The housing of a drone's camera is a ball in two halves, front and rear. This part keeps rain out of the seam between them.

Origin at the ball's centre, in the plane of the seam; x right, z up.
- The seam is a circle of 76 mm radius, cut off by flat sides at x = ±54.5.
- Screw posts hold the two edges 1 mm apart. The wall is 1.2 mm thick on the round and 1.5 mm on the flats.
- Pivot holes interrupt the flats: 44 mm across on the right, 21 mm on the left. Parts turn in them and must not be touched. Domed covers close over both flats, with a 1 mm gap round their rims.
- The posts, up to 7.6 mm across, stand at x = ±34, z = ±52.
- The ball is opened for service, and small screws in plastic close it, so little force is available.
- Outside it must not show. Two for each ball, 240 a year.

The pivots split the seam into an upper and a lower run. Both get the same piece, turned round, so there is one part to cut and stock.

It is laser-cut from 1.5 mm foam sheet, which the 1 mm gap squeezes by a third: enough to seal on printed edges, and soft enough for the small screws. Bonded to one half, it stays put when the ball is opened.

The strip is 2.2 mm wide, more than the wall, so it still covers the edge if it is laid a little off. It starts 0.2 mm inside the ball's surface so as not to show, and passes well outside the screw posts.

Its legs run down the flats and end at z = 22.5, just short of the 44 mm hole on the right. The hole on the left is smaller, so about 12 mm of seam beside it stays open above and below. I accept that, since the domed cover shields it.

The model, in build123d:

```python
"""Ball gasket. Keeps rain out of the seam; at the two pivots only the narrow gaps to the domed covers do. Lies flat; x and y are the ball's x and z."""

from build123d import *

BALL_R = 76
RUN_GAP = 1
GM_D = 42
DRUM = 54.5
SEAL_T = 1.5
MID = Align.CENTER

with BuildPart() as gasket:
    with BuildSketch():
        Circle(BALL_R - 0.2)
        with Locations((0, GM_D / 2 + RUN_GAP + 0.5)):
            Rectangle(2 * DRUM - 0.4, BALL_R, align=(MID, Align.MIN), mode=Mode.INTERSECT)
        with BuildSketch(mode=Mode.SUBTRACT):
            Circle(BALL_R - 2.4)
            Rectangle(2 * DRUM - 4.8, 2 * BALL_R, mode=Mode.INTERSECT)
    extrude(amount=SEAL_T)

result = gasket.part
```
